- Keeps the filler lid of a drone's chemical tank shut. Worked by a gloved hand, without tools, at every refill.
- Datum: the axis of its pivot, a 3 mm steel pin that turns in the lid.
- Lid: two ears, 4 mm thick, outer faces 28 mm apart.
- Tank collar: a lip 72 mm wide and 3 mm thick, its underside 22 mm below the pin. It reaches from 2 mm outside the pin to 11 mm inside it.
- Under the lip is a bead, 0.5 mm high and 26 mm long, centred 1 mm outside the pin.
- A sponge gasket pushes the lid up; the latch must pull it down through the last 3 mm and stay shut under vibration.
- It swings outwards by up to 135°.
- Pesticide splashes and sun.
- 300 a year.

Splashes rule the material: polypropylene resists most spray chemicals, and moulding gives plate, hook and grip in one piece. Sun turns plain polypropylene brittle, so the grade must be UV-stabilised.

The hook reaches under the lip and works as a ramp. Its tip is 25.7 mm from the pin, while the lip's edge is 22.1 mm away, so swinging the latch in draws the lid down by about 3.6 mm. The hook is 68 mm wide to spread the pull along the lip.

To keep it shut, a groove 0.6 mm deep and 28 mm long lies in the hook's upper face. Once closed, the gasket pulls the groove onto the bead, and vibration has to lift it off again. The mould opens square to the plate, so the groove is an undercut: it needs a lifter that moves at least 0.7 mm up, clear of the hook, as the latch is pushed out.

The plate is 82 mm wide and 3 mm thick, with two ribs against bending. A slot of 28.6 mm takes the lid's ears with 0.3 mm a side. The pin is pressed into the latch. A finger lip stands 4 mm proud along the lower edge, for gloves.

CAD program (build123d, mm):

```python
"""Lid latch, drawn shut. The pivot's axis runs along x at y = -81, z = 22; z points up and -y outwards."""

from collections import namedtuple
from math import acos, radians, sin, tan
from build123d import *

DRAFT = 1
LATCH_PIN = (-81, 22)
BEAD_H = 0.5
BEAD_HALF = 13
CUT = Mode.SUBTRACT
X, Y, Z = Vector(1, 0, 0), Vector(0, 1, 0), Vector(0, 0, 1)
HERE = Location()
Bore = namedtuple("Bore", "at along d depth kind", defaults=("drill",))  # kind: drill, ream, tap or blind


def point(frame, *at):
    return (frame * Pos(Vector(*at))).position


def way(frame, direction):
    return point(frame, direction) - frame.position


def rect(x0, x1, y0, y1, r=0):
    return [(x0, y0, r), (x1, y0, r), (x1, y1, r), (x0, y1, r)]


def both_x(half):
    return [*half, *((-p[0], *p[1:]) for p in reversed(half))]


def corners_of(corners):
    """Each corner of an outline with the ways to its neighbours and its radius."""
    spots = [Vector(c[0], c[1]) for c in corners]
    for k, c in enumerate(corners):
        yield spots[k], (spots[k - 1] - spots[k]).normalized(), (spots[(k + 1) % len(spots)] - spots[k]).normalized(), c[2] if len(c) > 2 else 0


def inset(corners, by):
    """The outline with every side moved inward."""
    turn = 1 if sum(a[0] * b[1] - a[1] * b[0] for a, b in zip(corners, [*corners[1:], corners[0]])) > 0 else -1
    moved = []
    for p, back, on, r in corners_of(corners):
        n0, n1 = Z.cross(-back) * turn, Z.cross(on) * turn
        q = p + (n0 + n1) * (by / (1 + n0.dot(n1)))
        moved.append((q.X, q.Y, r and max(r - by * (1 if on.cross(back).Z * turn > 0 else -1), 0.5)))
    return moved


def sketch(corners, axis="z", level=0):
    """A face from corners (a, b) or (a, b, radius): (x, y) across z, (x, z) across y, (y, z) across x."""
    lift = lambda p: Vector({"z": (p.X, p.Y, level), "y": (p.X, level, p.Y), "x": (level, p.X, p.Y)}[axis])
    bends = []
    for p, back, on, r in corners_of(corners):
        half = acos(max(-1, back.dot(on))) / 2
        bends.append([lift(q) for q in ((p + back * (r / tan(half)), p + (back + on).normalized() * (r / sin(half) - r), p + on * (r / tan(half))) if r else (p,))])
    edges = []
    for bend, following in zip(bends, bends[1:] + bends[:1]):
        if len(bend) == 3:
            edges.append(Edge.make_three_point_arc(*bend))
        if (following[0] - bend[-1]).length > 1e-6:
            edges.append(Edge.make_line(bend[-1], following[0]))
    return Face(Wire(edges))


def tiers(rows, axis="z", mode=Mode.ADD, at=HERE):
    """A ruled loft through (level, outline) rows."""
    loft([at * sketch(corners, axis, level) for level, corners in rows], ruled=True, mode=mode)


def pad(corners, axis, start, end, mode=Mode.ADD, draft=0, at=HERE):
    """An extrusion, narrowing by its draft from start to end."""
    if draft:
        tiers([(start, corners), (end, inset(corners, abs(end - start) * tan(radians(draft))))], axis, mode, at)
    else:
        extrude(at * sketch(corners, axis, min(start, end)), abs(end - start), dir=way(at, {"x": X, "y": Y, "z": Z}[axis]), mode=mode)


def drill(bores):
    add([Solid.make_cylinder(b.d / 2, b.depth, Plane(origin=b.at, z_dir=b.along)) for b in bores], mode=CUT)


def along_x(at, d, half):
    return [Bore((k * half, *at), X * -k, d, 5) for k in (-1, 1)]


LATCH_BORES = along_x(LATCH_PIN, 3, 19)
HOOK_GROOVE = [(LATCH_PIN[0] + y, z) for y, z in ((-2.2, 0.1), (-1.5, -BEAD_H - 0.1), (-0.5, -BEAD_H - 0.1), (0.2, 0.1))]
drilled = True

y = LATCH_PIN[0] - 3
with BuildPart() as latch:
    pad(both_x([(41, -16, 3), (41, 25, 3), (14.3, 25), (14.3, 9, 1)]), "y", y, y - 3, draft=DRAFT)
    tiers([(y, rect(-34, 34, -3.6, 0)), (y + 4, rect(-33.9, 33.9, -3.5, -0.05)), (y + 13.5, rect(-33.7, 33.7, -3.3, -1.5))], "y")  # hook, whose ramp draws the lid down 3.6
    pad(HOOK_GROOVE, "x", -BEAD_HALF - 1, BEAD_HALF + 1, CUT)
    pad(rect(-39, 39, -15.5, -13), "y", y - 2, y - 7, draft=DRAFT)  # finger lip
    for k in (-1, 1):
        pad(rect(k * 14.4, k * 18.4, 17.5, 24.9), "y", y, y + 7, draft=DRAFT)
        pad(rect(k * 14.6, k * 17, -13, 24), "y", y - 2, y - 5.5, draft=DRAFT)
    if drilled:
        drill(LATCH_BORES)

result = latch.part
```
